A 60 mm frame servo motor of 1.7 kg stands upright on this plate and drives a belt below it. The motor has a 50 mm pilot and four M4 clearance holes on a 70 mm circle, and its pulley, 31 mm across, goes in with it from above. The plate rests on three posts, each 12 mm across with an M5 thread. From the motor's axis, with the driven wheel's axis at (108, 44) mm, they stand at (-37, 20), (-37, -20) and (45, 12) mm. The front post is inside the belt's loop, and the belt's upper edge runs 2.5 mm below the posts' tops. A fitter must be able to move the motor at least 2 mm each way along x, set the belt's tension with a small wrench, and lock it. The belt loads the motor shaft with about 260 N. Yearly need: 600.

The plate has to slide, locate the motor and pull the belt tight, which one laser-cut and bent piece of 4 mm S235 can do at this volume without tooling. Zinc plating protects it.

Three slots, 5.5 mm wide, let the bare plate move 3 mm each way on the posts. With the motor on it, the way back is shorter: the 60 mm flange meets the rear screws' washers, 10 mm across, after 37 - 30 - 5 = 2 mm. That just meets the need, with nothing to spare, so wider washers must not be used there. An ear 18 mm wide reaches forward to the post inside the belt's loop, so the plate is held on both sides of the motor. The 50.2 mm hole centres the motor's pilot and lets the pulley through. Four M4 threads take the motor's screws.

Behind the post at (-37, -20) a tab 16 mm wide is bent down. An M4 screw in it, 9 mm under the plate, pushes on the post and draws the motor back. At 260 N and a lever of 11 mm to the plate's middle, the tab sees 2,860 / 43 = 67 MPa, well within mild steel.

CAD program (FreeCAD, mm):

```python
"""J4 motor plate."""

import math
import FreeCAD as App
import Part
from FreeCAD import Vector

M5_CLEAR = 5.5  # clearance hole
SERVO_SQUARE, SERVO_PILOT, SERVO_BOLTS, SERVO_SCREW = 60, 50, 70, 4  # 60 mm flange, 400 W, with brake
MOTOR_PLATE_T, MOTOR_SLOTS, SLOT_TRAVEL, EAR_W = 4, [(-37, 20), (-37, -20)], 6, 18
J4_FRONT_SLOT = (45, 12)
# for a tension screw: thickness, how far behind its post, height, the screw's place under the plate
TAB_T, TAB_BACK, TAB_HIGH, TAB_DROP = MOTOR_PLATE_T, 19, 19, 9
TAB_W = 16
DOWN = Vector(0, 0, -1)
FORE = Vector(1, 0, 0)
DIAGONALS = (45, 135, 225, 315)


def polar(r, angle):
    return r * math.cos(math.radians(angle)), r * math.sin(math.radians(angle))


def slot(x1, x2, y, width):
    """A slot along x through the plate's thickness, from one end's centre to the other's."""
    r = width / 2
    edges = [
        Part.LineSegment(Vector(x1, y - r, 0), Vector(x2, y - r, 0)).toShape(),
        Part.Arc(Vector(x2, y - r, 0), Vector(x2 + r, y, 0), Vector(x2, y + r, 0)).toShape(),
        Part.LineSegment(Vector(x2, y + r, 0), Vector(x1, y + r, 0)).toShape(),
        Part.Arc(Vector(x1, y + r, 0), Vector(x1 - r, y, 0), Vector(x1, y - r, 0)).toShape(),
    ]
    return Part.Face(Part.Wire(edges)).extrude(Vector(0, 0, MOTOR_PLATE_T))


def tab_bend_x(post_at):
    """Where a tab's bend begins; its inner radius is one thickness."""
    return post_at[0] - TAB_BACK + TAB_T


def tension_tab(post_at):
    """A hexagon screw in the tab pushes on the post and draws the belt tight; a thin nut locks it."""
    t = TAB_T
    x = post_at[0] - TAB_BACK
    bend_x = tab_bend_x(post_at)
    end = bend_x + 10
    y = post_at[1] - TAB_W / 2
    c = math.cos(math.radians(45))

    def at(px, pz):
        return Vector(px, y, pz)

    edges = [
        Part.LineSegment(at(x, t - TAB_HIGH), at(x, -t)).toShape(),
        Part.Arc(at(x, -t), at(bend_x - t * c, -t + t * c), at(bend_x, 0)).toShape(),
        Part.LineSegment(at(bend_x, 0), at(end, 0)).toShape(),
        Part.LineSegment(at(end, 0), at(end, t)).toShape(),
        Part.LineSegment(at(end, t), at(bend_x, t)).toShape(),
        Part.Arc(at(bend_x, t), at(bend_x - 2 * t * c, -t + 2 * t * c), at(x - t, -t)).toShape(),
        Part.LineSegment(at(x - t, -t), at(x - t, t - TAB_HIGH)).toShape(),
        Part.LineSegment(at(x - t, t - TAB_HIGH), at(x, t - TAB_HIGH)).toShape(),
    ]
    return Part.Face(Part.Wire(edges)).extrude(Vector(0, TAB_W, 0))


post_at = MOTOR_SLOTS[1]
front = J4_FRONT_SLOT

half, rear = SERVO_SQUARE / 2, MOTOR_SLOTS[0][0] - SLOT_TRAVEL / 2 - 7
plate = Part.makeBox(half - rear, 2 * half, MOTOR_PLATE_T, Vector(rear, -half, 0))
corners = [e for e in plate.Edges if e.BoundBox.ZLength > MOTOR_PLATE_T / 2]
plate = plate.makeFillet(2, corners)

ear = slot(front[0] - 23, front[0] + SLOT_TRAVEL / 2, front[1], EAR_W)
plate = plate.multiFuse([ear, tension_tab(post_at)]).removeSplitter()

holes = [Part.makeCylinder(SERVO_PILOT / 2 + 0.1, MOTOR_PLATE_T)]
for x, y in MOTOR_SLOTS + [front]:
    holes.append(slot(x - SLOT_TRAVEL / 2, x + SLOT_TRAVEL / 2, y, M5_CLEAR))
for angle in DIAGONALS:
    x, y = polar(SERVO_BOLTS / 2, angle)
    holes.append(Part.makeCylinder(SERVO_SCREW / 2, MOTOR_PLATE_T, Vector(x, y, MOTOR_PLATE_T), DOWN))
tab_tap_at = Vector(post_at[0] - TAB_BACK - TAB_T, post_at[1], -TAB_DROP)
holes.append(Part.makeCylinder(4 / 2, TAB_T, tab_tap_at, FORE))

result = plate.cut(holes).removeSplitter()
Part.show(result)
```
